Please design the rigid centre of a robotic mower's driven wheel: 40,000 a year, two per machine, in mud, sun and wet grass.

Datum: the wheel's outer face, z 0 on the axis, z outward, mm.

Drive: a stainless hexagon, 22 across flats with corners rounded 1.5, lies between z −40 and −17. Its neck, 17 across, goes on to z −13.5, where a 22 mm washer and an M6 screw clamp it. It brings up to 8 N m.

Tyre: soft plastic, moulded on, 225 outside. Its inside is 192 across from z −4 to −52, and at the front it closes round a 178 rim. It must not creep round.

Cap: a soft plug with a 32.5 bead presses into a 31.6 bore and reaches z −8.

Behind: the bearing housing, 30 across, ends at z −43. The ground pushes with 140 N.

The torque enters through the hexagon, so the wheel is injection moulded round it and no play remains. With the corners rounded, the plastic bears 8,000 / (2 × 23 × 5.5²) = 6 MPa at peak torque. PP-GF30 takes that, and it is cheap for such a large part. A hub wall of 3 mm surrounds the hexagon. The neck passes right through the web, so the screw clamps metal and the plastic cannot creep loose under it.

A thin drum carries the tyre. Ten ribs, 2.2 mm thick, tie it to the hub behind the face and carry the 140 N inward. Ten small keys stand about 1.4 mm proud along the drum, and the tyre is moulded round them, so it cannot turn.

The face is a shallow dish. Pockets leave five forked spokes standing, and the back follows them to keep the wall even. The cap's bore is recessed to z −13.5.

CAD program (CadQuery, mm):

```python
"""Drive wheel."""

import math
import cadquery as cq

WALL = 3
COVE = WALL / 2
ROOT = 0.75
DRUM_R = 96
FACE_R = 89
DRUM_W = 52  # the tread is moulded over the drum, and closes behind it
TREAD_SEAT = [(FACE_R - 0.6, 0), (FACE_R, -4, 1.6), (DRUM_R - 0.5, -4, 3.5), (DRUM_R, -DRUM_W)]  # radius, depth, corner radius
SPOKES = 5
DISH = [(0, 1), (78.2, 1), (65, -5), (0, -8.5)]  # radius, depth behind the face
DRIVER_KEY = 22
DRIVER_NECK = 17
HUB_FACE, HUB_FLOOR = 13.5, 17  # the wheel's web, behind its face
HUB_DEPTH = 40


def tan(degrees):
    return math.tan(math.radians(degrees))


def polar(r, degrees):
    return r * math.cos(math.radians(degrees)), r * math.sin(math.radians(degrees))


def oblong(length, width, r, x=0, y=0):
    return [(x + sx * length / 2, y + sy * width / 2, r) for sx, sy in ((1, 1), (-1, 1), (-1, -1), (1, -1))]


def shifted(corners, by):
    """The counter-clockwise outline with each side moved inward by one distance."""
    moved = []
    for k, (x, y, r) in enumerate(corners):
        here = cq.Vector(x, y)
        a = (here - cq.Vector(*corners[k - 1][:2])).normalized()
        b = (cq.Vector(*corners[(k + 1) % len(corners)][:2]) - here).normalized()
        turn = a.cross(b).z
        there = here + (b - a) * (by / turn)
        moved.append((there.x, there.y, max(r - math.copysign(1, turn) * by, 0.5) if r else 0))
    return moved


def outline(corners, z=0, plane="XY"):
    """A closed wire of lines and corner arcs."""
    path = cq.Workplane(plane, origin=(0, 0, z))
    for k, (x, y, r) in enumerate(corners):
        here = cq.Vector(x, y)
        a, b = ((cq.Vector(*corners[j % len(corners)][:2]) - here).normalized() for j in (k - 1, k + 1))
        half = a.getAngle(b) / 2
        start = here + a * (r / math.tan(half))
        path = path.lineTo(start.x, start.y) if k else path.moveTo(start.x, start.y)
        if r:
            middle = here + (a + b).normalized() * (r / math.sin(half) - r)
            end = here + b * (r / math.tan(half))
            path = path.threePointArc((middle.x, middle.y), (end.x, end.y))
    return path.close()


def drafted(corners, z0, z1, draft=1.0, inset=0.0):
    """The outline at z0, drawn to z1 and narrowing on the way."""
    steps = [(z0, inset), (z1, inset + abs(z1 - z0) * tan(draft))]
    return cq.Workplane(obj=cq.Solid.makeLoft([outline(shifted(corners, by), z).val() for z, by in steps], True))


def turned(profile):
    """A profile of (radius, z) or (radius, z, corner radius), revolved about the upright."""
    return outline([(*p, 0)[:3] for p in profile], plane="XZ").revolve(360, (0, 0, 0), (0, 1, 0))


def hexagon(key, r=0):
    return [(*polar(key / math.sqrt(3), 60 * k), r) for k in range(6)]


def spun(body, degrees):
    return body.rotate((0, 0, 0), (0, 0, 1), degrees)


def gathered(bodies):
    return cq.Workplane().newObject([body.val() for body in bodies])


def creases(body, inside=True, least=25):
    """The edges at which the surface turns by so many degrees at least: the inside corners, or else the outside ones."""
    solid = body.val()

    def is_crease(edge):
        sides = edge.ancestors(solid, "Face").Faces()
        if len(sides) != 2:
            return False
        at = edge.positionAt(0.5)
        a, b = (side.normalAt(at) for side in sides)
        return math.degrees(a.getAngle(b)) >= least and solid.isInside(at + (a - b) * 0.01) == inside

    return body.edges().filter(is_crease)


def spoke_pockets():
    """The two kinds of pocket that leave five forked spokes standing in the wheel's dish."""
    inside = [(19, -7, 3), (31, -14.5, 5), (80, -9.5, 3), (80, 9.5, 3), (31, 14.5, 5), (19, 7, 3)]
    between = [(35, 0, 3), (73, -33.5, 3), (84, 0, 30), (73, 33.5, 3)]
    return [(corners, 360 / SPOKES * (k + half)) for corners, half in ((inside, 0), (between, 0.5)) for k in range(SPOKES)]


def spoke_pocket(corners):
    """A pocket's body down to the dish, with its lower corners rounded."""
    body = drafted(corners, 1, -9, 12, -tan(12)).intersect(turned(DISH)).solids()
    return creases(body, False).filter(lambda edge: edge.positionAt(0.5).z < 0).fillet(1)


def drum_keys():
    """Ribs along the drum that drive the tread."""
    key = drafted(oblong(4, 3, 0.8, DRUM_R - 0.6), -DRUM_W, -8, 0.6)
    return [spun(key, 180 / SPOKES * (k + 0.5)) for k in range(2 * SPOKES)]


def make_wheel():
    """z points outward; the face lies at z = 0."""
    behind = turned([(0, -2), (78, -2), (DISH[2][0] + 1.3, DISH[2][1] - 2.8), (0, DISH[3][1] - 3)])
    wheel = turned([(0, 0), *TREAD_SEAT, (DRUM_R - 2.6, -DRUM_W), (DRUM_R - 3.6, -7.2, COVE), (FACE_R - 3.4, -7.2, 2), (FACE_R - 3.6, -3.4, COVE), (0, -3.4)])
    backs = [spun(drafted(corners, -3, -12, 12, -1.4), turn).intersect(behind) for corners, turn in spoke_pockets()]

    # from hub to drum
    start, end = 12, DRUM_R - 2.6
    rib = drafted(oblong(end - start, 2.2, 0, (start + end) / 2), -HUB_DEPTH + 2, -2, -0.5)
    rib = rib.cut(turned([(FACE_R - 2, 0), (FACE_R - 2, -5), (100, -5), (100, 0)]))
    ribs = [spun(rib, 180 / SPOKES * k) for k in range(2 * SPOKES)]

    wheel = wheel.union(gathered([*backs, *ribs])).solids()
    wheel = creases(wheel, least=45).fillet(ROOT)

    hub = turned([(0, -1), (19, -1), (18.6, -HUB_FLOOR), (0, -HUB_FLOOR)])
    socket = drafted(hexagon(DRIVER_KEY + 2 * WALL), -HUB_FLOOR, -HUB_DEPTH, 0.6)
    wheel = wheel.union(gathered([*drum_keys(), hub, socket]))

    wheel = wheel.cut(gathered([spun(spoke_pocket(corners), turn) for corners, turn in spoke_pockets()]))
    wheel = wheel.cut(turned([(0, 0), (31.6 / 2 + HUB_FACE * tan(0.5), 0), (31.6 / 2, -HUB_FACE), (0, -HUB_FACE)]))
    driver_room = (
        outline(hexagon(DRIVER_KEY, COVE), -HUB_DEPTH)
        .extrude(HUB_DEPTH - HUB_FLOOR)
        .union(cq.Workplane(origin=(0, 0, -HUB_FLOOR)).circle(DRIVER_NECK / 2).extrude(HUB_FLOOR - HUB_FACE))
    )
    return wheel.cut(driver_room)


result = make_wheel()
```
